The hollow input shaft of a strain wave reducer, which also makes the wave. 1,500 are needed a year. Heights are from the reducer's rear face.

- Ball bearings, 60 mm bore, sit at 13 to 23 and 67 to 77. The rear one takes 700 N of rearward thrust.
- A flexible bearing, bore 71.12 mm when round, sits at 49 to 63.48. Hold it 0.5 mm out in radius at two opposite places, in line with the ball bearings within 0.008 mm. Its cage, 81.6 to 88.6 mm across, stands out 0.5 mm behind it and can creep rearward.
- A loose collar of 60.1 mm bore fills 63.48 to 67.
- Lip seals for 60 mm shafts run at 1.5 to 9.5 and 79.5 to 87.5; the bearings are pushed on past these places.
- The front end, at 88, takes a pulley: 44 mm spigot, six M5 on a 52 mm circle.
- The rear end must stay inside the rear face. Cables need 40 mm clear.
- Torque up to 15 N m, speed up to 4,000 rpm.

Lift and run-out matter most, so cam and shaft are one piece and the cam is ground in one set-up with the bearing seats, between centres. The cam is an ellipse of 72.1 × 70.1 mm, which gives the 0.5 mm lift and a light press fit.

Seal lips rub at 12.6 m/s at top speed. The shaft is therefore 42CrMo4, turned from tempered tube and induction hardened. The seal tracks measure 59.96 mm, so the 60 mm bearings pass without scoring them.

A 64 mm shoulder carries the thrust into the rear bearing. Behind the cam a 75 mm shoulder stops the flexible bearing, and an 86 mm flange, 1 mm from the cage, keeps it from creeping out.

The 44 mm bore takes the pulley's spigot and the cables. It leaves only about 1.5 mm on either side of the M5 threads, which are 8 mm deep. Between flange and rear shoulder the shaft narrows to 56 mm to save mass and inertia.

The part in CadQuery (millimetres):

```python
"""Cam shaft."""

import math
import cadquery as cq

LENGTH = 88
SPLINE_Z = 49  # rear end of the cam and of the flexible bearing
EDGE = 0.5  # chamfer of edges and lead-ins
BREAK = 0.3  # chamfer of small edges
ROOT = 0.4  # radius in the corner of a seat
PULLEY_PCD, PULLEY_SCREWS, PULLEY_THREAD, PULLEY_DEPTH = 52, 6, 5, 8
PITCH = {4: 0.7, 5: 0.8, 6: 1.0}
TAP_DRILL = {4: 3.3, 5: 4.2, 6: 5.0}
DRILL_POINT = 140
RUN_OUT = 2.5  # pitches that the drill goes past a thread
FLEX_TEETH, SPLINE_TEETH = 200, 202
MODULE = 0.5
SHIFT = 1.6
FLEX_PITCH_D = MODULE * (FLEX_TEETH + 2 * SHIFT)  # 101.6, the 4.0 inches of size 40
SPLINE_PITCH_D = MODULE * (SPLINE_TEETH + 2 * SHIFT)
LIFT = (SPLINE_PITCH_D - FLEX_PITCH_D) / 2  # at its long axis the cam pushes the pitch circles together
SHAFT_D, BORE = 60, 44
SHAFT_Z = 1  # the rear end stands back from the reducer's rear face, clear of what is bolted to it
PRESS = 0.015  # interference of the bearing seats and the cam
TRACK_D = SHAFT_D - 0.04  # under the seals, so that the bearings pass without scoring it
UNDERCUT_W, UNDERCUT_D = 1.3, 59.4  # run-out for the grinding wheel
SHOULDER_D = 64
WAIST_D, WAIST_Z, WAIST_RAMP = 56, 25, 5  # saves mass and inertia
CAM_D, CAM_W = 71.12, 14.48  # bore and width of the size 40 flexible bearing
CAM_Z = SPLINE_Z
CAM_TOP = CAM_Z + CAM_W - 0.2  # the collar bears on the flexible bearing and not on the cam
CAM_RADII = ((CAM_D + PRESS) / 2 + LIFT, (CAM_D + PRESS) / 2 - LIFT)
CAM_SHOULDER_D, CAM_SHOULDER_W = 75, 1.5
KEEPER_D, KEEPER_W, KEEPER_FILLET = 86, 2, 2  # flange that keeps the cage in
KEEPER_Z = CAM_Z - CAM_SHOULDER_W - KEEPER_W
BEARING_W = 10
FRONT_BEARING_Z, REAR_BEARING_Z = 67, 13  # the rear one takes the cam's thrust, 700 N at the momentary torque
HUB_TOP = REAR_BEARING_Z + BEARING_W


def spaced(count, start=0.0):
    return [start + 360 * k / count for k in range(count)]


def on_circle(pcd, angles):
    return [(pcd / 2 * math.cos(math.radians(a)), pcd / 2 * math.sin(math.radians(a))) for a in angles]


PULLEY_HOLES = on_circle(PULLEY_PCD, spaced(PULLEY_SCREWS))


def C(size):
    """A chamfered corner of a section."""
    return cq.Sketch.chamfer, size


def R(size):
    """A rounded corner of a section."""
    return cq.Sketch.fillet, size


def section(*corners):
    """Half section of a turned piece through corners (diameter, z), each with its C() or R() if it has one."""
    outline = cq.Wire.makePolygon([cq.Vector(d / 2, z, 0) for d, z, *_ in corners], close=True)
    half = cq.Sketch().face(outline)
    for d, z, *edge in corners:
        for how, size in edge:
            corner = half.vertices(cq.selectors.NearestToPointSelector((d / 2, z, 0)))
            half = how(corner, size).reset()
    return half


def blind_hole(*steps, edge=BREAK):
    """Solid of a drilled hole down from z = 0: steps (diameter, depth), with a chamfered mouth and the drill's point."""
    corners, top = [(0, 0), (steps[0][0] / 2 + edge, 0)], -edge
    for d, depth in steps:
        corners += [(d / 2, top), (d / 2, -depth)]
        top = -depth
    point = steps[-1][0] / 2 / math.tan(math.radians(DRILL_POINT / 2))
    corners.append((0, top - point))
    return cq.Workplane("XZ").polyline(corners).close().revolve(360, (0, 0), (0, 1))


def tapped_hole(thread, depth, edge=BREAK):
    return blind_hole((thread, depth), (TAP_DRILL[thread], depth + RUN_OUT * PITCH[thread]), edge=edge)


seat, front_seat_top = SHAFT_D + PRESS, FRONT_BEARING_Z + BEARING_W
profile = section(
    (BORE, SHAFT_Z, C(EDGE)), (TRACK_D, SHAFT_Z, C(EDGE)), (TRACK_D, REAR_BEARING_Z - 1), (seat, REAR_BEARING_Z), (seat, HUB_TOP - UNDERCUT_W),
    (UNDERCUT_D, HUB_TOP - UNDERCUT_W), (UNDERCUT_D, HUB_TOP), (SHOULDER_D, HUB_TOP, C(BREAK)),
    (SHOULDER_D, WAIST_Z), (WAIST_D, WAIST_Z + WAIST_RAMP), (WAIST_D, KEEPER_Z, R(KEEPER_FILLET)),
    (KEEPER_D, KEEPER_Z, C(BREAK)), (KEEPER_D, KEEPER_Z + KEEPER_W, C(BREAK)),
    (CAM_SHOULDER_D, KEEPER_Z + KEEPER_W, R(ROOT)), (CAM_SHOULDER_D, CAM_Z), (UNDERCUT_D, CAM_Z),
    (UNDERCUT_D, CAM_TOP + UNDERCUT_W), (seat, CAM_TOP + UNDERCUT_W), (seat, front_seat_top), (TRACK_D, front_seat_top + 1),
    (TRACK_D, LENGTH, C(EDGE)), (BORE, LENGTH, C(EDGE)))
shaft = cq.Workplane("XZ").placeSketch(profile).revolve(360, (0, 0), (0, 1))

# the cam, its long axis along x
cam = (
    cq.Workplane("XY", origin=(0, 0, CAM_Z))
    .ellipse(*CAM_RADII)
    .circle((BORE + UNDERCUT_D) / 4)
    .extrude(CAM_TOP - CAM_Z)
    .edges("%ELLIPSE and >Z")
    .chamfer(BREAK)
)
shaft = shaft.union(cam)

pulley_hole = tapped_hole(PULLEY_THREAD, PULLEY_DEPTH, EDGE)
for x, y in PULLEY_HOLES:
    shaft = shaft.cut(pulley_hole.translate((x, y, LENGTH)))

result = shaft
```
